While a transfer robot carries them, patients lean their forearms on a foam pad and want something firm to hold with both hands.

- Datum: underside of the pad's 6 mm base plate. The plate has two countersunk holes for M5 screws, 192 mm apart, entered from below.
- The foam reaches about 53 mm above the datum between the holes, and closes round whatever passes through it.
- Fingers need at least 30 mm between foam and grip, and both hands must find room.
- Thickness to suit weak hands: 22 to 30 mm.
- Load: 250 N in any direction.
- No sharp ends or edges; wiped with disinfectant.
- 20 a year.

One bent bar does the whole job: two legs through the foam and a crossbar between them. I use solid 25 mm aluminium rod. It is a good thickness for the hand, and solid ends can be tapped directly, with no feet to weld on. The bends have a radius of 45 mm at the rod's centre, which stretches their outside by 12.5/45, or 28%. Cold 6061 rod in the T4 temper breaks at 16 to 25% in a tensile test and may crack here, so it must be bent hot, at about 400 °C. That leaves it soft, with a yield strength of about 55 N/mm². Powder coating makes it easy to wipe.

The crossbar's centre is 100 mm above the datum, so its underside is at 87.5 mm and leaves about 34 mm over the foam. Between the bends 102 mm are straight, and the wide bends serve as holds too.

Each leg stands square on the plate with an M5 thread 15 mm deep. A pull of 250 N across the bar, 94 mm above the plate, puts 11.8 N m on each leg. The rod sees 8 N/mm², a seventh of what the soft metal yields at. The screw, 12.5 mm from the leg's edge, sees about 940 N, which an M5 carries easily.

The model, in FreeCAD:

```python
"""Patient grip."""

import math

import FreeCAD as App
import Part
from FreeCAD import Vector

SIDES = (1, -1)  # left, right
PAD_PLATE_T = 6
GRIP_D = 25
GRIP_Y = 96
GRIP_H = 100
GRIP_R = 45
PITCH = {3: 0.5, 4: 0.7, 5: 0.8, 6: 1, 8: 1.25, 10: 1.5, 12: 1.75, 16: 2}


def drill(part, seats, d, depth):
    """Blind holes, going up from their seats."""
    for at in seats:
        part = part.cut(Part.makeCylinder(d / 2, depth, at))
    return part


def tap(part, seats, m, depth):
    """Blind tapped holes, drilled three pitches deeper than the thread."""
    part = drill(part, seats, m, depth)
    return drill(part, seats, m - PITCH[m], depth + 3 * PITCH[m])


def swept_tube(path, d):
    """Sweeps a round bar along a path that starts upright."""
    start = path.OrderedVertexes[0].Point
    profile = Part.Wire(Part.makeCircle(d / 2, start, Vector(0, 0, 1)))
    return path.makePipeShell([profile], True, False)


bend_y = GRIP_Y - GRIP_R
bend_z = GRIP_H - GRIP_R
mid = GRIP_R * math.sqrt(0.5)  # from the centre of a bend to the middle of its arc, in y and z

p1 = Vector(0, -GRIP_Y, PAD_PLATE_T)
p2 = Vector(0, -GRIP_Y, bend_z)
p3 = Vector(0, -bend_y, GRIP_H)
p4 = Vector(0, bend_y, GRIP_H)
p5 = Vector(0, GRIP_Y, bend_z)
p6 = Vector(0, GRIP_Y, PAD_PLATE_T)

path = Part.Wire([
    Part.LineSegment(p1, p2).toShape(),
    Part.Arc(p2, Vector(0, -bend_y - mid, bend_z + mid), p3).toShape(),
    Part.LineSegment(p3, p4).toShape(),
    Part.Arc(p4, Vector(0, bend_y + mid, bend_z + mid), p5).toShape(),
    Part.LineSegment(p5, p6).toShape(),
])

grip = swept_tube(path, GRIP_D)
grip = tap(grip, [Vector(0, side * GRIP_Y, PAD_PLATE_T) for side in SIDES], 5, 15)

result = grip
Part.show(result)
```
